Where the arm's cable leaves the robot's turntable, water must stay out. Design the cover for that exit.

Datum is the turntable's top face at its centre, y to the left.
- The cable comes up through a 21 mm hexagon hole in the centre and runs left in a groove, 8.5 mm wide and 6.5 deep, that ends at y = 44.
- There it turns upwards and passes a slit rubber bung made for a 13 mm hole, with its middle at y = 42.
- M3 threads wait at x = ±19, y = 14.
- Two pockets for screw heads, 9.5 mm wide and 5.2 deep, lie in the top face at x = ±12.4, y = 30. Their screws are in before the cover.
- Between y = -28 and 28 the arm swings over the centre with only 4.3 mm of height.
- From y = 28 to 56 there is a hollow with 40 mm of height. Two lugs in it leave 26 mm between them.

Rain can stand on the turntable. The cable's plugs go on after the cover. No load but the cable's own push. 100 a year.

The cover must be flat under the arm and tall beside it. Such a shape, with a curved way for the cable inside, is awkward to mill and too rare for a mould. Laser-sintered PA12 needs no tool.

The flat part is 2.5 mm thick, which passes under the arm's 4.3 mm. It is 48 mm wide, covers the hexagon hole and the groove, and is bedded in sealant under two M3 button-head screws. Their heads are 1.65 mm high and reach 4.15 mm, so they pass too. The hood's edge crosses the two screw pockets, but between each pocket and the groove 3.4 mm of land is left for the sealant.

A neck 20 mm wide leads between the lugs, with 3 mm to spare on each side. There a stack rises to 22 mm, so the bung sits above standing water. Its 13 mm hole has a lead-in for the bung and walls of 3.5 mm.

Below, a sloping channel as wide as the groove turns the cable up into the hole without a sharp corner. The hood is closed all round, because it is threaded on before the plugs are fitted.

CAD program (build123d, mm):

```python
"""Cable hood. It is threaded on the arm's cable and bedded in sealant; its stack keeps the bung above standing water."""

import math
from build123d import *

CUT = Mode.SUBTRACT
CLEAR = {2.5: 2.9, 3: 3.4, 4: 4.5, 5: 5.5, 6: 6.6, 8: 9}  # ISO 273 medium
LEAD_IN = 0.4


def grid(us, vs):
    return [(u, v) for u in us for v in vs]


def both(v):
    return (-v, v)


def turned(points, angle, shift=(0, 0)):
    c, s = math.cos(math.radians(angle)), math.sin(math.radians(angle))
    return [(shift[0] + p[0] * c - p[1] * s, shift[1] + p[0] * s + p[1] * c, *p[2:]) for p in points]


def symmetric(points):
    return points + [(-p[0], *p[1:]) for p in reversed(points)]


BUS_GROOVE, BUS_Y, HOOD_T, HOOD_H, HOOD_SCREWS = (8.5, 6.5), 42, 2.5, 22, grid(both(19), [14])  # the arm's cable lies in the turntable's groove, under a hood that rises in the hollow beside the arm
HOOD, HOOD_STACK = symmetric([(-24, -18, 6), (-24, 22, 4), (-10, 29), (-10, 52, 3)]), symmetric([(-10, 29), (-10, 52, 3)])
WAY = {sign + axis: Vector(*(k * (axis == a) for a in "xyz")) for sign, k in (("+", 1), ("-", -1)) for axis in "xyz"}
DOWN = (Align.CENTER, Align.CENTER, Align.MAX)


def point(face, level, p):
    return Vector({"x": (level, p[0], p[1]), "y": (p[0], level, p[1]), "z": (p[0], p[1], level)}[face[1]])


def on(face, level, points=((0, 0),)):
    """Places on a face, each with its z pointing out."""
    return [Plane(point(face, level, p), WAY["+y" if face[1] == "x" else "+x"], WAY[face]).location for p in points]


def path(face, level, corners, closed=True):
    """Lines from corner to corner, with a tangent arc at each corner that has a radius."""
    spots, turns = [point(face, level, c) for c in corners], []
    for k, (corner, p) in enumerate(zip(corners, spots)):
        if len(corner) < 3 or not corner[2]:
            turns.append([p])
            continue
        a, b, r = (spots[k - 1] - p).normalized(), (spots[(k + 1) % len(spots)] - p).normalized(), corner[2]
        half = math.acos(a.dot(b)) / 2
        turns.append([p + a * (r / math.tan(half)), p + (a + b).normalized() * (r / math.sin(half) - r), p + b * (r / math.tan(half))])
    edges = []
    for k, turn in enumerate(turns):
        if (k or closed) and (turn[0] - turns[k - 1][-1]).length > 1e-6:
            edges.append(Edge.make_line(turns[k - 1][-1], turn[0]))
        if len(turn) == 3:
            edges.append(Edge.make_three_point_arc(*turn))
    return Wire(edges)


def facing(face, wire):
    flat = Face(wire)
    return flat if flat.normal_at().dot(WAY[face]) > 0 else -flat


def sketch(face, level, corners):
    return facing(face, path(face, level, corners))


def holes(places, d, depth):
    with Locations(*places):
        Cylinder(d / 2, depth, align=DOWN, mode=CUT)


def seats(places, d, depth):
    """Bored seats with a lead-in."""
    holes(places, d, depth)
    with Locations(*places):
        Cone(d / 2, d / 2 + LEAD_IN, LEAD_IN, align=DOWN, mode=CUT)


with BuildPart() as hood:
    extrude(sketch("+z", 0, HOOD), HOOD_T)
    extrude(sketch("+z", 0, HOOD_STACK), HOOD_H)
    seats(on("+z", HOOD_H, [(0, BUS_Y)]), 13, HOOD_H)
    extrude(sketch("+x", 0, turned([(-12, 0), (0, 0), (0, 10), (-5, 10)], 0, (BUS_Y, 0))), BUS_GROOVE[0] / 2, both=True, mode=CUT)
    holes(on("+z", HOOD_T, HOOD_SCREWS), CLEAR[3], HOOD_T)

result = hood.part
```
